We need the lid of a robot vacuum's dust box, 50,000 a year. The owner must see the dust through it and lift it with a fingertip. Datum: robot's centre on the floor, x forward, y left.

- Box: outer step at z 49, rim at z 53.5, set in 1.25 mm. Outline at z 14, from where all walls lean in by 0.6° on the way up: radius 173.2, front x -43, sides y ±122, with a notch ahead of x -110 and left of y 68. A pocket behind x -145, from y -38 to 13, holds the filler and, from y -13 to 13, a latch.
- Snap barbs on the walls at x -104 (right) and x -92 (left), z 51.
- A 1.5 mm foam seal lies on the rim.
- Filter: 100 × 12 mm, centred at x -100, between y 45 and 57, standing up to the lid. Dust is on its right.
- Air leaves at y 100, z 59.2, through the notch's rear wall, 26 × 8 mm.
- Ribs above start at z 67. Suction: 3,000 Pa.

Seeing the dust asks for a clear lid, and snapping it daily asks for a tough one: moulded PC.

The top is 2.2 mm thick and ends at z 66.7, just under the ribs. Full suction pulls it down onto the seal with about 0.003 × 21,000 = 63 N. Taken as a plate of 160 × 120 mm, it sees 0.45 × 0.003 × 120²/2.2² = 4 MPa.

A skirt 1.15 mm thick slips over the box's rim. The step inside it stops 1 mm above the rim and squeezes the foam by a third. Two windows in the skirt catch the barbs.

Inside, a partition continues the wall between dust and clean air, and ribs with sloped ends push the filter against its seal as the lid closes. A bridge about 10 mm deep spans the latch's pocket; a fingertip lifts the lid there. Slides form the air port and the snap windows.

The part in CadQuery (millimetres):

```python
"""Bin lid."""

import math
import cadquery as cq

DRAFT, TALL = 1.0, 0.6  # degrees: on short faces, on tall ones
WALL = 2.2
SIDES = (1, -1)  # left, right
BODY_R = 173
BIN_FRONT, BIN_SIDE, BIN_NOTCH_X, BIN_NOTCH_Y = -43, 122, -110, 68  # front and notch
BIN_Z = 14
LID_Z = 49
LAP_TOP = 53.5
BIN_TOP = 66.7
BIN_WALL = 2.5
SEAL_GAP = 1
PORT_Y, PORT_W, PORT_H, PORT_Z = 100, 26, 8, 59.2
FILTER_X, FILTER_L, FILTER_Y, FILTER_T = -100, 100, 44, 12
BARBS, BARB_Z = [(-104, -1), (-92, 1)], 51  # x and side of the lid's snaps
LATCH_W = 26
LATCH_X = -145
LATCH_BACK = -159
RECESS_Y, RECESS_X = (-38, LATCH_W / 2), -171.6  # the pocket for filler and latch, and where its dividing wall ends
BRIDGE_X = (RECESS_X + 0.4, LATCH_BACK - 2.5)  # the lid's grip


def slope(angle):
    return math.tan(math.radians(angle))


def span(start, end, x0, x1, y0, y1, radius=0, draft=TALL):
    """A block between two x and two y at the height start. It narrows on the way to end by draft."""
    sketch = cq.Sketch().rect(abs(x1 - x0), abs(y1 - y0))
    if radius:
        sketch = sketch.vertices().fillet(radius).reset()
    return (
        cq.Workplane("XY", origin=((x0 + x1) / 2, (y0 + y1) / 2, start))
        .placeSketch(sketch)
        .extrude(end - start, taper=draft)
    )


def bin_block(inset, top):
    """The bin's outline, inset at LID_Z and narrowing up to top."""
    height = top - LID_Z
    top_inset = inset + height * slope(TALL)
    block = cq.Workplane("XY", origin=(0, 0, LID_Z)).circle(BODY_R + 0.2 - inset).extrude(height, taper=TALL)
    sides = span(LID_Z, top, -200, BIN_FRONT - inset, inset - BIN_SIDE, BIN_SIDE - inset, max(5 - inset, 1.5))
    # the notch and the recess widen upwards, so they are drawn at the top
    notch = span(top, LID_Z, BIN_NOTCH_X - top_inset, 0, BIN_NOTCH_Y - top_inset, 200, 2 + top_inset)
    recess = span(top, LID_Z, -200, LATCH_X + top_inset, RECESS_Y[0] - top_inset, RECESS_Y[1] + top_inset)
    return block.intersect(sides).cut(notch).cut(recess)


def bin_inset(z):
    return (z - BIN_Z) * slope(TALL)


def barb_y(side, inset):
    return (BIN_NOTCH_Y if side > 0 else BIN_SIDE) - bin_inset(LID_Z) - inset


BARB_WINDOW = (BARB_Z - 0.55, BARB_Z + 1.4)
FILTER_BACK = FILTER_Y + SEAL_GAP + FILTER_T

lap, roof = bin_inset(LID_Z), BIN_TOP - WALL
rim = LAP_TOP + SEAL_GAP

lid = bin_block(lap, BIN_TOP).faces(">Z").edges().chamfer(0.6)

# The wall between the filler's pocket and the latch's
lid = lid.union(span(LID_Z, BIN_TOP, RECESS_X, LATCH_X + 1, -LATCH_W / 2 - WALL, -LATCH_W / 2))

# a grip across the latch's pocket, on two cheeks
lid = lid.union(span(roof, BIN_TOP, *BRIDGE_X, -LATCH_W / 2 - 1.6, LATCH_W / 2 + 1.6, draft=DRAFT))
for side in SIDES:
    lid = lid.union(span(roof, LID_Z, *BRIDGE_X, side * (LATCH_W / 2 - 0.2), side * (LATCH_W / 2 + 1.2)))

lid = lid.cut(bin_block(lap + 1.15, rim))

# The partition between dust and clean air, and the ribs behind and beside the filter that press it on its seal
cavity = bin_block(lap + BIN_WALL - 0.1, roof)
for way, wall_end in zip(SIDES, (BIN_FRONT, -BODY_R)):
    end = FILTER_X + way * FILTER_L / 2
    cavity = (
        cavity.cut(span(roof, rim, end - way * 3, wall_end, FILTER_Y - WALL, FILTER_Y))
        .cut(span(roof, rim, end + way * 0.1, end + way * 2, FILTER_Y - 1, FILTER_BACK + 2))
        .cut(span(roof, rim, end - way * 3, end + way * 1, FILTER_BACK, FILTER_BACK + 2))
    )
cavity = cavity.cut(span(roof, roof - 2.5, -200, 0, FILTER_Y - 2.2, FILTER_Y))
lid = lid.cut(cavity)

# the ribs' lead-in over the filter
lead_in = (
    cq.Workplane("YZ", origin=(FILTER_X - FILTER_L / 2 - 0.1, 0, 0))
    .polyline([(FILTER_BACK, rim), (FILTER_BACK + 1.2, rim), (FILTER_BACK, rim + 3)])
    .close()
    .extrude(FILTER_L + 0.2)
)
lid = lid.cut(lead_in)

port = (
    cq.Workplane("YZ", origin=(BIN_NOTCH_X + 1, PORT_Y, PORT_Z))
    .rect(PORT_W, PORT_H)
    .extrude(-6)
    .edges("|X")
    .fillet(2)
)
lid = lid.cut(port)

for x, side in BARBS:
    y = side * (barb_y(side, 1.5) + barb_y(side, -1)) / 2
    window = cq.Workplane("XY", origin=(x, y, sum(BARB_WINDOW) / 2)).box(10.6, 2.5, BARB_WINDOW[1] - BARB_WINDOW[0])
    lid = lid.cut(window)

result = lid
```
